When all else fails, this piece stops a turntable's tilting cradle at 42.5° either way, by meeting one of two polyurethane buffers. It sits on the cradle's right face, round a trunnion collar 85 mm across. The yoke's arm is 22 mm away from that face. The buffers stand on the arm, 28 mm across and 14 mm long, 82 mm from the tilt axis, at 59° and -39° from the top toward the front with the cradle level. Drive and load together can press with 376 N m. The place is open to rain, and 40 pieces are needed a year.

The contact force is 376 / 0.082 = 4.6 kN, in a gap only 22 mm wide. A flat piece of S235 plate, laser cut, is strong enough and cheap. Blackening alone would let it rust in the rain, so it is zinc plated, 12 µm thick, and passivated.

It is a horseshoe, with a 44 mm inner radius that clears the collar. Each end has an arm reaching to 91 mm. The arms' contact faces are radial, at 111.3° and 268.7°, so each meets its buffer squarely at 42.5°: the buffer's half width takes another 9.8° at that radius.

Thickness is 20 mm. That leaves 2 mm to the yoke and covers 12 of the buffer's 14 mm; a 10 mm plate would catch only its last 2 mm. The arms are 16 mm wide. With 14 mm of lever from the ring to the buffer, bending is 4600 x 14 / 853 = 75 MPa.

Three M6 screws hold it. Their heads are sunk 7 mm, since they too must pass the yoke.

The model, in FreeCAD:

```python
"""Striker. The origin is where the tilt axis meets the cradle's face; z points to the yoke's arm and, with the cradle level, x up and y to the front."""

import math
import FreeCAD as App
import Part
from FreeCAD import Vector

CLEARANCE = {2: 2.4, 3: 3.4, 4: 4.5, 5: 5.5, 6: 6.6, 8: 9}  # ISO 273 medium
COUNTERBORE = {4: 10, 5: 10, 6: 11, 8: 14}


def around(radius, angles, z):
    """Places on a bolt circle."""
    return [Vector(*polar(radius, a), z) for a in angles]


def polar(radius, angle):
    return radius * math.cos(math.radians(angle)), radius * math.sin(math.radians(angle))


BUFFER_R = 82
BUFFER_ANGLES = (59, -39)
BUFFER_D = 28
BUFFER_ANGLE = 42.5
STRIKER_T, STRIKER_IN, STRIKER_OUT, STRIKER_REACH, STRIKER_ARM, STRIKER_BOLT_R, STRIKER_ROUND = 20, 44, 68, 91, 16, 56, 4
BUFFER_SPAN = BUFFER_ANGLE + math.degrees(math.asin(BUFFER_D / 2 / BUFFER_R))
STRIKER_FRONT, STRIKER_REAR = BUFFER_ANGLES[0] + BUFFER_SPAN, 360 + BUFFER_ANGLES[1] - BUFFER_SPAN
STRIKER_HOLES = around(STRIKER_BOLT_R, (135, 190, 245), STRIKER_T)


def hole_shape(size, depth, head, place):
    """A counterbored hole that goes down from its place."""
    down = Vector(0, 0, -1)
    shank = Part.makeCylinder(CLEARANCE[size] / 2, depth, place, down)
    return shank.fuse(Part.makeCylinder(COUNTERBORE[size] / 2, head, place, down))


def striker_outline():
    """A horseshoe round the trunnion; the upper face of each arm is radial and meets a buffer."""
    root = math.sqrt(STRIKER_OUT**2 - STRIKER_ARM**2)  # where the arm leaves the outer circle
    arms = []
    for angle, width in ((STRIKER_FRONT, STRIKER_ARM), (STRIKER_REAR, -STRIKER_ARM)):
        turn = App.Rotation(Vector(0, 0, 1), angle)
        points = [(STRIKER_IN, 0), (STRIKER_REACH, 0), (STRIKER_REACH, width), (root, width)]
        arms.append([turn.multVec(Vector(x, y, 0)) for x, y in points])
    front, rear = arms
    middle = (STRIKER_FRONT + STRIKER_REAR) / 2
    outer = Part.Arc(front[-1], Vector(*polar(STRIKER_OUT, middle), 0), rear[-1]).toShape()
    inner = Part.Arc(rear[0], Vector(*polar(STRIKER_IN, middle), 0), front[0]).toShape()
    edges = Part.makePolygon(front).Edges + [outer] + Part.makePolygon(rear[::-1]).Edges + [inner]
    return Part.Face(Part.Wire(edges))


outline = striker_outline()
striker = outline.extrude(Vector(0, 0, STRIKER_T))
corners = [e for e in striker.Edges if abs(e.CenterOfMass.z - STRIKER_T / 2) < 0.01]
striker = striker.makeFillet(STRIKER_ROUND, corners)
for place in STRIKER_HOLES:
    striker = striker.cut(hole_shape(6, STRIKER_T, 7, place))

result = striker
Part.show(result)
```
